- Job: a blue accent on the left rear of a toy robot's waist, running round the side to the body's seam, where a front accent continues it.
- Datum: x from the middle plane, y rearward from the seam, z from the floor.
- It lies on the white ABS back shell. The shell's half width is 24.2 mm at z 159.5, 27.6 at z 166 and 31 at z 173. Its depth there is 20.2, 21.4 and 22 mm.
- The shell has one 3 mm locating hole along y, at x 20.6, z 164.2.
- Keep clear of a belt ridge that ends at z 157.6, and of a screw well 5.2 mm across at x 26, z 177.
- It carries no load, but a child must not be able to get hold of it.
- Indoor use; 200,000 a year.

The accent only has to be blue, follow a curved shell and stay on. Moulded blue ABS needs no masking or paint, and the tool parts along the seat and opens along y.

The piece is the shell's own surface offset outward, about 1.2 mm thick, with a 0.08 mm gap beneath for glue. So thin an edge gives fingers little to pull on.

One peg, 2.84 mm across with a bevelled tip, enters the 3 mm hole and reaches 3.5 mm under the shell's surface. A second peg is not needed, because the trim wraps round the body's side and cannot turn.

The lower edge stays near z 160, above the belt. The upper edge climbs toward the side and passes about 3 mm under the screw well. The piece is cut flat at the seam to meet the front accent.

The part in CadQuery (millimetres):

```python
"""Left waist back."""

import math
import cadquery as cq

DRAFT = 1.5
GLUE_GAP = 0.08
PEG_D, PEG_GRIP = 3, 3.5  # pegs of the trims
# height, half width, depth of front and back, fullness of front and back
CHEST = ((153, 22.6, 17.6, 18, 0.84, 0.88), (159.5, 24.2, 20.4, 20.2, 0.84, 0.88), (166, 27.6, 23.6, 21.4, 0.84, 0.9), (173, 31, 26.6, 22, 0.85, 0.9),
         (180, 34.2, 28.2, 22.4, 0.86, 0.9), (187, 34.6, 28.2, 22.5, 0.87, 0.9), (199, 30.8, 26, 22, 0.89, 0.92), (207, 28.2, 21.3, 20.8, 0.9, 0.92),
         (210.6, 26.9, 16.2, 19.4, 0.9, 0.92), (212.6, 25.2, 11, 17.4, 0.9, 0.92))
WAIST_TRIM = ((12.2, 161.6), (14.2, 165.4), (30.3, 172.9), (38, 174), (38, 159.6), (22.6, 160.1))
WAIST_PEG = (20.6, 164.2)
Z = cq.Vector(0, 0, 1)
FAR = 60  # past every shell


def slope(degrees):
    return math.tan(math.radians(degrees))


def inset(points, depth):
    """The clockwise outline with every side moved inward by depth."""
    spots = [cq.Vector(*p) for p in points]
    moved = []
    for k, p in enumerate(spots):
        back = (spots[k - 1] - p).normalized()
        on = (spots[(k + 1) % len(spots)] - p).normalized()
        m, n = Z.cross(back), on.cross(Z)
        p = p + (m + n) * (depth / (1 + m.dot(n)))
        moved.append((p.x, p.y))
    return moved


def prism(points, high, true_at):
    """The outline drawn from the seam along Y. It narrows as it rises, and has its size at true_at."""
    wires = [
        cq.Wire.makePolygon([cq.Vector(x, h, z) for x, z in inset(points, (h - true_at) * slope(DRAFT))], close=True)
        for h in (0, high)
    ]
    return cq.Workplane(obj=cq.Solid.makeLoft(wires, True))


def flowing(rows):
    """Many rows on curves that pass through the given ones and never overshoot them."""
    steps = [math.dist(a[:4], b[:4]) for a, b in zip(rows, rows[1:])]
    rates = [[(v - u) / step for u, v in zip(a, b)] for a, b, step in zip(rows, rows[1:], steps)]
    ways = [rates[0], *([2 * p * q / (p + q) if p * q > 0 else 0 for p, q in zip(a, b)] for a, b in zip(rates, rates[1:])), rates[-1]]
    fine = [rows[0]]
    for k, step in enumerate(steps):
        count = math.ceil(step / 0.15)
        for t in ((i + 1) / count for i in range(count)):
            fine.append([(1 + 2 * t) * (1 - t) ** 2 * a + t * (1 - t) ** 2 * step * p + t * t * (3 - 2 * t) * b + t * t * (t - 1) * step * q for a, b, p, q in zip(rows[k], rows[k + 1], ways[k], ways[k + 1])])
    return fine


def grown(fine, by):
    """The rows of the surface that lies outside by so much."""
    if not by:
        return fine
    first, last = fine[0][0], fine[-1][0]
    rows = []
    for row in fine:
        s = first - by * 0.9 + (row[0] - first) * (1 + 2 * by * 0.9 / (last - first))
        near = [(r, math.sqrt(by ** 2 - (r[0] - s) ** 2)) for r in fine if abs(r[0] - s) < by] or [(row, by)]
        rows.append([s, min(r[1] - d for r, d in near), max(r[2] + d for r, d in near), max(r[3] + d for r, d in near), *max(near, key=lambda n: n[1])[0][4:]])
    return rows


def section(fullness):
    """Control points of a half section, round and as full as asked."""
    rise = 0.26 + max(fullness - 0.79, 0) * 1.2
    return [(-1, 0), (-0.988, rise), (-fullness, fullness), (0, 1.5 - fullness / 2), (fullness, fullness), (0.988, rise), (1, 0)]


def stations(fine):
    """Rows at even steps: a loft through uneven sections bulges."""
    run = [0]
    for a, b in zip(fine, fine[1:]):
        run.append(run[-1] + math.dist(a[:4], b[:4]))
    count = min(max(round(run[-1] / 3), 5), 30)
    return [fine[min(range(len(run)), key=lambda i: abs(run[i] - run[-1] * k / count))] for k in range(count + 1)]


def curve(points):
    """The uniform cubic B-spline of seven control points, drawn through its knots."""
    a, b, c, d, e, f, g = points
    knots = [
        a,
        b * (1 / 4) + c * (7 / 12) + d * (1 / 6),
        c * (1 / 6) + d * (2 / 3) + e * (1 / 6),
        d * (1 / 6) + e * (7 / 12) + f * (1 / 4),
        g,
    ]
    return cq.Edge.makeSpline(knots, tangents=[(b - a) * 3, (g - f) * 3], parameters=[0.0, 1.0, 2.0, 3.0, 4.0], scale=False)


def trunk(grow=0, past=1.5):
    """Back half of the chest. It reaches past the seam, and both ends lean in for draft."""
    rows = [(z, -wide, wide, back, full) for z, wide, _, back, _, full in CHEST]
    rows, wires = stations(grown(flowing(rows), grow)), []
    for s, a0, a1, high, fullness in rows:
        share, points = (s - rows[0][0]) / (rows[-1][0] - rows[0][0]), []
        for across, up in section(fullness):
            a, h = (a0 + a1 + across * (a1 - a0)) / 2, up * high if up else grow / 4 - past
            points.append(cq.Vector(a, h, s + (1 - 2 * share) * slope(DRAFT) * h))
        wires.append(cq.Wire.assembleEdges([curve(points), cq.Edge.makeLine(points[-1], points[0])]))
    return cq.Workplane(obj=cq.Solid.makeLoft(wires))


def height(shape, x, z):
    """How far the shape reaches from the seam at that place."""
    line = cq.Edge.makeLine(cq.Vector(x, 0, z), cq.Vector(x, FAR, z))
    return line.intersect(shape.val()).BoundingBox().ymax


def trim_peg(x, z):
    """Locating peg with a lead-in, which reaches so far under the surface."""
    r, tip = PEG_D / 2 - GLUE_GAP, height(trunk(), x, z) - PEG_GRIP
    return (
        cq.Workplane("XY", origin=(x, 0, z))
        .polyline([(0, tip), (r - 0.3, tip), (r, tip + 0.4), (r, FAR), (0, FAR)])
        .close()
        .revolve(360, (0, 0), (0, 1))
    )


# The body that is cut away under the trim, less the peg that is to stay
hollow = trunk(GLUE_GAP).cut(trim_peg(*WAIST_PEG))

result = trunk(1.25).intersect(prism(WAIST_TRIM, 23, 14)).cut(hollow)
```
